- Belly of a six-wheeled robot: closes the chassis below, carries the battery's hatch and holds the plastic skirt.
- Datum: x to the rear from the middle axle, z up from the floor, y from the centre line; mm.
- Side plates, 8 thick, at y ±134 to ±142. Lower edge: (-312, 81.5), (-287, 56.5), (215, 56.5), (262, 103.5), with M4 threads at x -228, -150, -60, 70, 195.
- The skirt's floor rests at z 130 in front, screwed at x -299, y ±30. Behind it rises 10° from x 135, and is screwed at x 277, y ±100.
- Battery carrier, 116 x 224, passes up at x -197. Its hatch is 154 x 254, with eight M4 screws at x ±69 and y ±38, ±114 from its middle.
- Resistor: two M4 screws at x 155, y 42.5 and -102.5.
- Speaker behind the front wall, z 103.
- Front motors, 52 in diameter, lie across at x -267, z 100, and reach in to y ±50. The pan is lifted in past them, so its front lip must stay clear of x -293 there.
- Battery 3.2 kg, and jolts. Water that gets in must get out.
- 100 a year.

One sheet can follow the side plates' edge from front to rear, so the pan is laser-cut and bent with six bends, without a weld. 5052 bends well and stands road water; it is 2 mm thick and powder coated.

At 290 mm wide it covers both plates and is screwed into their edges. The front end turns inward as a lip under the skirt's floor, notched to clear the plates. The rear lip turns outward and follows the 10° slope.

The hatch opening is 120 x 230 mm, which passes the carrier with 2 and 3 mm to spare on each side. The hatch screws and the front skirt screws end inside the chassis, where no hand can hold a nut, so their holes take press nuts. The rear skirt screws get the same.

Four 4 mm weep holes lie at the two ends of the flat floor, so the floor itself drains whichever way the robot leans. They don't drain the hatch opening: the hatch closes it from below, and without holes of its own water stands there over 2 mm deep, round the battery. No hole in the pan reaches that low, so the hatch's designer is asked for four 4 mm weep holes, at x ±50 and y ±112 from the hatch's middle. There they open into the gap beside the carrier, and lie 1 mm inside the pan's opening. Only with them does all the water get out. Seven 4 mm holes let the speaker's sound out.

The model, in build123d:

```python
"""Pan."""

import math
from build123d import *

SIDES = (-1, 1)
SKIRT_Z = 130
RAMP_X = 135
RAMP = 10
CLEAR = {3: 3.4, 4: 4.5, 5: 5.5, 6: 6.6}  # ISO 273
CLINCH = {3: (4.2, 6.3, 1.5), 4: (5.4, 7.9, 2), 6: (8.7, 11, 4)}  # press nuts: hole, body, height
PLATE_Y = 134
PLATE_T = 8
FLOOR_Z = 56.5
NOSE_X = -312
TAIL_X = 262
CHIN = 25
HEEL = 47
KEEL = [(NOSE_X, FLOOR_Z + CHIN), (NOSE_X + CHIN, FLOOR_Z), (TAIL_X - HEEL, FLOOR_Z), (TAIL_X, FLOOR_Z + HEEL)]
SHEET = 2
BEND_R = 2
PAN_Y, PAN_LIP, PAN_HEM, PAN_TONGUE, PAN_SCREWS = 145, 26, 16, 42, (-228, -150, -60, 70, 195)
SKIRT_SCREW_Y = (30, 100)
SPEAKER_Z, WEEP_HOLES, WEEP_D = 103, [(x, side * 122) for x in (-277, 205) for side in SIDES], 4
RESISTOR_AT = (155, -30)
RESISTOR_PITCH = 145
BATTERY_X = -197
HATCH_OPENING = (-60, 60, -115, 115)
HATCH_SCREWS = [(x, y) for x in (-69, 69) for y in (-114, -38, 38, 114)]


def polar(r, angle):
    return r * math.cos(math.radians(angle)), r * math.sin(math.radians(angle))


def slope(angle):
    return math.tan(math.radians(angle))


def circle_of(d, angles=(45, 135, 225, 315), at=(0, 0)):
    return [(at[0] + polar(d / 2, a)[0], at[1] + polar(d / 2, a)[1]) for a in angles]


def windows(spans, radius, plane=Plane.XY):
    with BuildSketch(plane) as sketch:
        for x0, x1, y0, y1 in spans:
            with Locations(((x0 + x1) / 2, (y0 + y1) / 2)):
                RectangleRounded(x1 - x0, y1 - y0, radius)
    return sketch.sketch


def folded(plane, points, thickness):
    """The section of a bent sheet: points run along one face, and the metal lies to their right."""
    line = [Vector(p) for p in points]
    ways = [(b - a).normalized() for a, b in zip(line, line[1:])]
    turns = list(zip([ways[0], *ways], [*ways, ways[-1]]))
    back = [p + Vector((a + b).Y, -(a + b).X) * (thickness / (1 + a.dot(b))) for p, (a, b) in zip(line, turns)]
    with BuildSketch(plane) as sketch:
        Polygon(*back, *line[::-1], align=None)
        for near, far, (a, b) in list(zip(line, back, turns))[1:-1]:
            inner, outer = (near, far) if a.cross(b).Z > 0 else (far, near)
            fillet(sketch.vertices().sort_by_distance(inner)[0], BEND_R)
            fillet(sketch.vertices().sort_by_distance(outer)[0], BEND_R + thickness)
    return sketch.sketch


def holes(points, d, depth, plane=Plane.XY):
    """Sinks holes into the piece that is being built, down from a plane."""
    add([Solid.make_cylinder(d / 2, depth, Plane(plane.from_local_coords((*p, -depth)), plane.x_dir, plane.z_dir)) for p in points], mode=Mode.SUBTRACT)


def port(plane, d):
    """A hole square through a wall, at one of its tangent planes."""
    return Solid.make_cylinder(d / 2, 9, plane.offset(-6))


def ports(planes, d):
    add([port(plane, d) for plane in planes], mode=Mode.SUBTRACT)


def ramp_z(x):
    return SKIRT_Z + (x - RAMP_X) * slope(RAMP)


def skirt_seats():
    """Where the skirt's floor is screwed down on the pan's two lips."""
    front, rear = NOSE_X + PAN_LIP / 2, TAIL_X + SHEET + PAN_LIP / 2
    return [*(Plane((front, side * SKIRT_SCREW_Y[0], SKIRT_Z)) for side in SIDES),
            *(Plane((rear, side * SKIRT_SCREW_Y[1], ramp_z(rear)), (0, 1, 0), (-slope(RAMP), 0, 1)) for side in SIDES)]


EDGE_Y = PLATE_Y + PLATE_T / 2
PAN_HOLES = [(x, side * EDGE_Y) for x in PAN_SCREWS for side in SIDES]
RESISTOR_SCREWS = [(RESISTOR_AT[0], RESISTOR_AT[1] + end * RESISTOR_PITCH / 2) for end in SIDES]

lip, end, hatch = SKIRT_Z - SHEET, TAIL_X + PAN_LIP, Plane((BATTERY_X, 0, FLOOR_Z), (1, 0, 0))
with BuildPart() as pan:
    extrude(folded(Plane.XZ, [(NOSE_X + PAN_LIP, lip), (NOSE_X, lip), *KEEL, (TAIL_X, ramp_z(TAIL_X)), (end, ramp_z(end))], SHEET), PAN_Y, both=True)
    with Locations(*[(NOSE_X, side * (PLATE_Y + 9.5), lip + 7) for side in SIDES]):
        Box(3 * PAN_LIP, 20, 20, mode=Mode.SUBTRACT)
    extrude(windows([(NOSE_X + PAN_HEM, 0, *sorted((side * PAN_TONGUE, side * 2 * PAN_Y))) for side in SIDES], 3, Plane.XY.offset(lip)), SHEET, mode=Mode.SUBTRACT)
    holes(PAN_HOLES + RESISTOR_SCREWS, CLEAR[4], SHEET, Plane.XY.offset(FLOOR_Z))
    extrude(windows([HATCH_OPENING], 5, hatch), -SHEET, mode=Mode.SUBTRACT)
    holes(HATCH_SCREWS, CLINCH[4][0], SHEET, hatch)
    ports(skirt_seats(), CLINCH[4][0])
    holes(WEEP_HOLES, WEEP_D, SHEET, Plane.XY.offset(FLOOR_Z))
    holes([(0, SPEAKER_Z), *circle_of(16, range(0, 360, 60), (0, SPEAKER_Z))], 4, SHEET, Plane.YZ.offset(NOSE_X))

result = pan.part
```
